A linear slide crosses a slotted beam at right angles and has to be fixed on top of it. Take the crossing of their centrelines as datum, x along the beam. The beam is 40 mm wide, with slots for M5 nuts at y = ±10. Two cross beams, level with it, start at y = ±20: the front one covers x = -20 to 20, the rear one x = 0 to 40. The slide is 40 mm wide, with a flat underside 30 mm wide. Six M3 threads open downward in it at x = -8.5 and 5.5, y = -30, 0 and 30; they begin 2 mm up and are 7 mm deep. A hand on the machine twists the slide about its length with 18 N·m. Fifty are needed yearly.

The slide's screws can only come from below, while the beam's bolts must be reached from above. So the plate goes onto the slide first and is wider than it: 100 mm along the beam, with four 5.5 mm holes at x = ±45, y = ±10, clear of the slide's sides.

The threads at y = ±30 lie beyond the beam. Two arms, 30 mm wide, reach to y = ±45 for them and rest on the cross beams, the rear arm with only half its width, from x = 0 to 15.

The plate is 304 sheet, 2.5 mm, laser-cut. The six holes are countersunk to 6.7 mm in a jig, which sinks the heads 0.2 mm so that the plate lies flat. If the slide tips on the edge of its flat underside, 18 N·m pulls each screw of the far row with about 270 N, which M3 carries easily. The plate's own bending toward its bolts is still to be tested.

The model, in CadQuery:

```python
"""Mount plate."""

import cadquery as cq

CLEAR = {2: 2.4, 2.5: 2.9, 3: 3.4, 5: 5.5}  # clearance holes
SUNK = {2: (2.8, 4.4), 2.5: (3.1, 5.5), 3: (3.7, 6.3)}  # hole, and countersink to ISO 15065
CELL = 20
MOUNT_L, MOUNT_T, MOUNT_SPAN = 100, 2.5, 90
MOUNT_UNDER = 0.2  # the screws' heads lie so far under the face that stands on the beams
MOUNT_ARM_W, MOUNT_ARM_Y = 30, 45  # the plate's two arms lie on the cross beams, under the slide
MODULE_W = 40
AXIS_Y = 18.5
BED_LEG_Y = 7
BED_LEG_YS = (AXIS_Y - BED_LEG_Y, AXIS_Y + BED_LEG_Y)
LOWER_Y = 224
MOUNT_SCREW_XS = (LOWER_Y - 30, LOWER_Y, LOWER_Y + 30)


def oblong(w, h, radius):
    return cq.Workplane("XY").box(w, h, MOUNT_T, centered=(True, True, False)).edges("|Z").fillet(radius)


MOUNT_SCREWS = [(x, y) for x in MOUNT_SCREW_XS for y in BED_LEG_YS]

plate = oblong(MOUNT_L, 2 * CELL, 1).union(oblong(MOUNT_ARM_W, 2 * MOUNT_ARM_Y, 3))
plate = (
    plate.faces(">Z")
    .workplane(origin=(0, 0, 0))
    .rarray(MOUNT_SPAN, CELL, 2, 2)
    .hole(CLEAR[5])
)

# countersunk from below, where the local y axis points along -Y
plate = (
    plate.faces("<Z")
    .workplane(origin=(0, 0, 0))
    .pushPoints([(y - MODULE_W / 2, x - LOWER_Y) for x, y in MOUNT_SCREWS])
    .cskHole(SUNK[3][0], SUNK[3][1] + 2 * MOUNT_UNDER, 90)
)

result = plate
```
